In a servo drive, a circuit board at 310 V faces an earthed metal deck 8.4 mm away, with parts and solder joints between them. The deck must be covered wherever it could be touched by something live.

Positions on the deck are (x, d) in mm from the drive's lower rear corner.

- Leave bare two heat seats: x 23.5 to 70.5, d 54.5 to 75.5, and x 74.5 to 109.5, d 52.5 to 77.5.
- Openings in the deck: x 41 to 109 from d 89 forward, and x 24 to 46, d 8 to 20.
- Posts, 8 mm across: (19, 16), (141, 16), (14, 128), (116, 121). Bosses, 8.5 mm: (134, 18), (134, 122).
- The board faces the deck from x 5 to 155 and d 8 to 132. Its power module, screwed to the longer heat seat, has two rows of live pins, at d 52.4 and 77.6 from x 26 to 68, 4.5 mm from the deck.
- The deck is warm and shaken in transport; the part must stay put before the board goes in.
- Flame-retardant. 10,000 a year.

What is needed is a flat barrier that stays where it is laid. A self-adhesive film of PC V0, 0.5 mm thick, insulates far beyond 310 V and takes little of the 8.4 mm gap. It is cut with a steel-rule die, which makes the odd outline in one stroke.

Each heat seat has its own opening, 0.5 mm clear all round: 48 × 22 mm for the longer seat and 36 × 26 mm for the other. A single opening of 87 × 26 mm would be easier to place, but it would bare 4 mm of deck between the seats and 2.5 mm along each side of the longer one. The power module's live pins stand right under those two side strips, 4.5 mm from the deck. With two openings the film reaches 1.6 mm past both rows of pins, and a strip of it 3 mm wide lies between the seats.

The front edge steps back round the large deck opening and stays 1 mm off its rim, so no film hangs in the hole. The rear edge starts at d 21, just past the small opening, and at d 23 near the boss at x 134. The board reaches 13 to 15 mm past the film at the rear and up to 17 mm at the front. The posts and bosses there are bare metal in any case, so the board must carry no live part or joint under the deck left bare there, and its designer has to be told. The outline passes outside every post, so the sheet can be laid flat without threading it over anything. Most outer corners are rounded to 0.9 mm, which makes them less likely to lift.

The model, in CadQuery:

```python
"""Insulating sheet. x is the brief's x, and y is -d. The face at z = 0 looks at the board; the face at z = 0.5 is glued to the deck."""

import cadquery as cq

BAY_X = (41, 109)
BAY_D = 89
MODULE_AT = (47, 65)
BRIDGE_AT = (92, 65)


def plan(points):
    return [(x, -d) for x, d in points]


HEAT_PADS = [(MODULE_AT[0] - 23.5, MODULE_AT[0] + 23.5, MODULE_AT[1] - 10.5, MODULE_AT[1] + 10.5), (BRIDGE_AT[0] - 17.5, BRIDGE_AT[0] + 17.5, BRIDGE_AT[1] - 12.5, BRIDGE_AT[1] + 12.5)]
INSULATOR_T = 0.5


def insulator():
    sheet = (
        cq.Workplane("XY")
        .polyline(plan([(22.5, 21), (22.5, 122), (BAY_X[0] - 1, 122), (BAY_X[0] - 1, BAY_D - 1), (BAY_X[1] + 1, BAY_D - 1), (BAY_X[1] + 1, 115), (153, 115), (153, 23), (125, 23), (125, 21)]))
        .close()
        .extrude(INSULATOR_T)
    )
    sheet = sheet.union(cq.Workplane("XY").center(14.5, -70).rect(16.2, 96).extrude(INSULATOR_T))
    for x0, x1, d0, d1 in HEAT_PADS:  # an opening for each, so that the film covers the deck over the module's live pins
        opening = (
            cq.Workplane("XY")
            .center((x0 + x1) / 2, -(d0 + d1) / 2)
            .rect(x1 - x0 + 1, d1 - d0 + 1)
            .extrude(INSULATOR_T)
        )
        sheet = sheet.cut(opening)
    return sheet.edges("|Z").filter(lambda e: abs(e.Center().x - 22.5) > 0.2).fillet(0.9)


result = insulator()
```
